A wheelchair's front caster hangs on two links, one above the other, and this is the lower one, four a year. It joins a 10 mm pin in a chassis bracket to a 10 mm pin in the caster's head, 161 mm further out and 34 mm lower, and both forks are 40 mm wide inside; each end turns on two flanged bronze bushes, 14 mm outside, 12 mm long, with 1.6 mm flanges. It swings by 11 degrees under up to 3 kN along its length and 300 N sideways at the outer end; the bracket's floor lies 26 mm under the inner pin, the head closes 20 mm beyond the outer pin, and the upper link runs at least 32 mm above the line of the pins.

Width comes first. Two bush flanges take 3.2 mm of the 40 mm fork, and a 36 mm body leaves 0.4 mm a side to turn freely. That width also sets the bushes far apart, which holds the caster steady against side loads. At 3 kN they see 3,000 / (2 x 12 x 10) = 12.5 MPa. The side load has an arm of 165 mm, and the bushes' middles are 24 mm apart, so it adds 300 x 165 / 24 = 2,060 N to one inner bush, which then sees (1,500 + 2,060) / (12 x 10) = 30 MPa. Greased phosphor bronze bears that at so slow a swing.

The outline is a plain belt round two eyes with radii of 17 and 16 mm. It stays inside the bracket and the head in every position, because the eyes are round about their pins. Behind the bushes 9 mm of metal remain at the thinner eye, and there the pull makes only 3,000 / (2 x 9 x 36) = 5 MPa. At the inner eye the side load adds 300 x 165 / (20 x 36² / 6) = 11 MPa in bending, which is little for 6061-T6 too. Bearing width sizes this part, and strength follows.

I mill it from 6061 plate. Both 14 mm bores go right through from one side, so they stay parallel, and both mouths have a lead-in for pressing the bushes. The long edges are rounded by 4 mm.

The part in FreeCAD (millimetres):

```python
"""Lower link: x runs outward from the inner pin, y is the height above the floor (the inner pin lies at 234), and z runs along the pins from the middle of the link's width."""

import FreeCAD as App
import Part
from FreeCAD import Vector
from math import acos, atan2, cos, degrees, hypot, radians, sin

LEAD_IN = 0.5


def polar(r, angle, centre=(0, 0)):
    return Vector(centre[0] + r * cos(radians(angle)), centre[1] + r * sin(radians(angle)), 0)


LOW_PIVOT = (0, 234)
HEAD_LOW_PIVOT = (161, 200)
LINK_W = 36
LINK_ROUND = 4
BUSH_D = 14
Z = Vector(0, 0, 1)


def belt(*circles):
    """The face that a belt round these circles (x, y, radius) encloses; they are listed anticlockwise."""
    touch = []
    for a, b in zip(circles, (*circles[1:], circles[0])):
        touch.append(degrees(atan2(b[1] - a[1], b[0] - a[0]) - acos((a[2] - b[2]) / hypot(b[0] - a[0], b[1] - a[1]))))
    edges = []
    for k, (a, b) in enumerate(zip(circles, (*circles[1:], circles[0]))):
        turn = (touch[k] - touch[k - 1]) % 360
        edges.append(Part.Arc(*(polar(a[2], touch[k - 1] + turn * f, a) for f in (0, 0.5, 1))).toShape())
        edges.append(Part.LineSegment(polar(a[2], touch[k], a), polar(b[2], touch[k], b)).toShape())
    return Part.Face(Part.Wire(edges))


def lead_in(diameter, mouth, up):
    return Part.makeCone(diameter / 2 - LEAD_IN, diameter / 2 + LEAD_IN, 2 * LEAD_IN, mouth - up * (2 * LEAD_IN), up)


def through_seat(shape, diameter, points, low, high):
    """Reamed or bored holes along z, with a lead-in at both mouths."""
    for p in points:
        shape = shape.cut(Part.makeCylinder(diameter / 2, high - low, Vector(*p, low)))
        for z, up in ((low, -Z), (high, Z)):
            shape = shape.cut(lead_in(diameter, Vector(*p, z), up))
    return shape


def lower_link_outline():
    return belt((*LOW_PIVOT, 17), (*HEAD_LOW_PIVOT, 16))


face = lower_link_outline()
pivots = (LOW_PIVOT, HEAD_LOW_PIVOT)

bar = face.translated(Z * (-LINK_W / 2)).extrude(Z * LINK_W)
rims = [e for e in bar.Edges if abs(abs(e.CenterOfMass.z) - LINK_W / 2) < 1e-4]
bar = bar.makeFillet(LINK_ROUND, rims)
bar = through_seat(bar, BUSH_D, pivots, -LINK_W / 2, LINK_W / 2)

result = bar
Part.show(result)
```
